Copper wire would cut its insulation on the bare steel edge where it turns round the front end of a stator tooth. Design the piece that sits there and guides the winding.

Zero height is the end of the steel stack; distances are from the shaft's axis. The tooth is 10 mm wide between 42.5 and 54.5 mm, with a 19 mm wide tip that ends at radius 40. A slot of 4 × 2 mm in the yoke, at 56.4 mm, is free for locating. The coil has 72 turns of 0.85 mm wire in six layers, 5.2 mm thick, pulled on tight by machine. Film liners 0.25 mm thick run 3 mm past the stack on both sides of the tooth.

Over the winding, the motor's flange begins 12.6 mm above the stack, clear of the resin. Its rim surrounds the winding from 3 mm above the stack, at radius 58.3. The winding runs hot, beyond 100 °C. We use 360,000 a year.

Tight wire on a hot winding would make a soft plastic creep, so the cap is moulded in PPS with 40% glass.

The wire runs over a drum as wide as the tooth and 4.5 mm high, with its top edges rounded to 2 mm. The drum's sides continue the tooth's, so the liners lie flat against both.

Two cheeks keep the layers from sliding off. They are 10.5 mm high; the finished coil reaches 4.5 + 5.2 = 9.7 mm, so the last layer is still held, and 2.1 mm remains to the flange for a skin of resin and a gap. The inner cheek stays 0.4 mm back from the bore, and the outer one 1.5 mm inside the flange's rim.

A peg of 3.85 × 1.85 mm enters the yoke's slot by 2.5 mm and places the cap. Its 0.15 mm of play gives no grip and lets the cap turn by 4° either way, which is 1 mm at the drum's inner end. The winding machine's jaws must therefore centre the drum on the tooth and hold the cap down until the coil ties it. The drum is hollowed 3 mm deep from the stack's side, which leaves a 1.5 mm roof and avoids a thick, sinking block.

CAD program (build123d, mm):

```python
"""Tooth cap."""

from math import radians, tan
from build123d import *

STATOR_BORE = 80
TOOTH_W = 10
YOKE_Y = 54.5
NECK_Y = 42.5
TIP_W = 19
TIP_SLOPE = 24
PEG_Y, PEG_L, PEG_W, PEG_H, PEG_PLAY = 56.4, 4, 2, 2.5, 0.15
CAP_H, CAP_WALL, CAP_W, CAP_R, CHEEK_R, DRUM_H, DRUM_R = 10.5, 1.5, 23, 58.2, 56.8, 4.5, 2


def slope(height, angle):
    return height * tan(radians(angle))


def outline(points, plane=Plane.XY):
    """A face through (x, y) or (x, y, corner radius)."""
    with BuildSketch() as face:
        Polygon(*[p[:2] for p in points], align=None)
        for x, y, radius in (p for p in points if len(p) > 2):
            fillet(face.vertices().sort_by_distance((x, y, 0))[0], radius)
    flat = face.face()
    return plane * (flat if flat.normal_at().Z > 0 else -flat)


TIP_Y = NECK_Y - slope((TIP_W - TOOTH_W) / 2, TIP_SLOPE)


def mirrored(points):
    return [*points, *[(-x, *rest) for x, *rest in points[::-1]]]


def inner_cheek():
    with BuildSketch() as face:
        add(outline(mirrored([(TIP_W / 2 - 0.4, STATOR_BORE / 2 - 3), (TIP_W / 2 - 0.4, TIP_Y + slope(0.4, TIP_SLOPE)), (TOOTH_W / 2, NECK_Y)])))
        Circle(STATOR_BORE / 2 + 0.4, mode=Mode.SUBTRACT)
    return face.face()


def outer_cheek():
    with BuildSketch() as face:
        with Locations((0, YOKE_Y)):
            Rectangle(CAP_W, 2 * CAP_WALL, align=(Align.CENTER, Align.MIN))
        Circle(CHEEK_R, mode=Mode.INTERSECT)
    return face.face()


inner_height = CAP_H

with BuildPart() as cap:
    # The drum that the wire runs over, between two cheeks
    drum = outline(mirrored([(TOOTH_W / 2, 0), (TOOTH_W / 2, DRUM_H, DRUM_R)]), Plane.XZ.offset(0.5 - NECK_Y))
    extrude(drum, amount=YOKE_Y - NECK_Y + 1, dir=(0, 1, 0))
    extrude(inner_cheek(), amount=inner_height, taper=0.6)
    extrude(outer_cheek(), amount=CAP_H, taper=0.6)
    # A foot over the yoke, with the peg that enters the stack
    with BuildSketch():
        with Locations((0, YOKE_Y + 0.5)):
            Rectangle(TOOTH_W, CAP_R - YOKE_Y - 1, align=(Align.CENTER, Align.MIN))
    extrude(amount=CAP_WALL, taper=2)
    with BuildSketch():
        with Locations((0, PEG_Y)):
            SlotOverall(PEG_L - PEG_PLAY, PEG_W - PEG_PLAY)
    extrude(amount=-PEG_H)
    chamfer(cap.faces().sort_by(Axis.Z)[0].edges(), 0.3)
    with BuildSketch():
        with Locations((0, (NECK_Y + YOKE_Y) / 2)):
            RectangleRounded(TOOTH_W - 2 * CAP_WALL - 0.6, YOKE_Y - NECK_Y - 1, 1)
    extrude(amount=DRUM_H - CAP_WALL, taper=8, mode=Mode.SUBTRACT)

result = cap.part
```
